This piece covers the back of the index finger over the knuckle in a powered glove, and joins the hand's back panel to the cloth of the next joint. Measured from the actuator's centre line, the panel's edge runs from 11.5 mm on the thumb's side to 9 mm on the other; the next piece starts 29 mm further out. Over each of these two joins sits an actuator seat 15 mm long, sewn to a woven tape that reaches 7 mm to either side of the join. The finger is about 20 mm thick at the knuckle, whose pivot lies 7.5 mm under the cloth and bends by 85 degrees. An actuator above pushes with 11.7 N on a lever of 18 mm, and the cloth should rob it of little. Sweat and daily wiping; 20,000 a year.

The cloth lies outside the pivot, so it has to grow when the finger bends. With its middle 8.5 mm from the pivot, 85 degrees asks for 8.5 x 1.48 = 12.6 mm. Only 15 mm lies free between the two tapes, so if nothing slips the stretch there reaches 84%. A woven cloth can't do that. I take neoprene between knitted facings, 2 mm thick, and its pull at full stretch must be tested.

The shape is plain: 29 mm long, 20.5 mm wide at the panel and 21.4 mm at the outer end, with straight sides. Both ends are seams under a seat, where the tape already stops the cloth from stretching, so the stitches cost no further movement. A steel-rule die cuts it flat.

The model, in FreeCAD:

```python
"""Index knuckle strip, drawn where it lies on the hand: the origin is at the wrist, and the thumb's side is toward -x.
The actuator's centre line crosses the panel's edge at (-34.2, 62.3) and runs outward 7.5 degrees from +y toward -x.
The face on the finger is z = 0, and the outer face z = -2."""

import FreeCAD as App
import Part
from FreeCAD import Vector

BACK_T = 2
girth = (9.8, 8.5, 7.3, 6.2)
chain = ((-46, 152), -7.5)
root = (-11.5, 9)
finger_left = (-49, 100)
finger_right = (-27, 95)
BELLOWS_FOLDS = 10
FOLD_PITCH = 1.4
BELLOWS_L = BELLOWS_FOLDS * FOLD_PITCH  # at rest, and on a straight finger
SEAT_L = 15
TIP_SEAT_L = 11


def chain_stations():
    """y of the middle of each seat, from the rear face of the base seat."""
    *starts, tip = [k * (SEAT_L + BELLOWS_L) for k in range(len(girth))]
    return [y + SEAT_L / 2 for y in starts] + [tip + TIP_SEAT_L / 2]


def chain_line():
    front, heading = chain
    return (App.Placement(Vector(*front, 0), App.Rotation(Vector(0, 0, 1), -heading))
            * App.Placement(Vector(0, -chain_stations()[-1] - TIP_SEAT_L / 2, 0), App.Rotation()))


def strip_root():
    return [chain_line().multVec(Vector(x, SEAT_L / 2, 0)) for x in root]


def knuckle_strip():
    """The cloth behind the knuckle. It lies behind the pivot, so it must stretch: 28 along a finger in a fist.
    A finger's back is cut in one strip a joint, with a taped seam under each seat but the tip seat"""
    left, right = strip_root()
    outline = Part.makePolygon([right, left, Vector(*finger_left, 0), Vector(*finger_right, 0), right])
    cloth = Part.Face(outline).extrude(Vector(0, 0, -BACK_T))
    band = Part.makeBox(100, chain_stations()[1], BACK_T + 2, Vector(-50, 0, -BACK_T - 1))
    return cloth.common(band.transformed(chain_line().toMatrix()))


result = knuckle_strip()
Part.show(result)
```
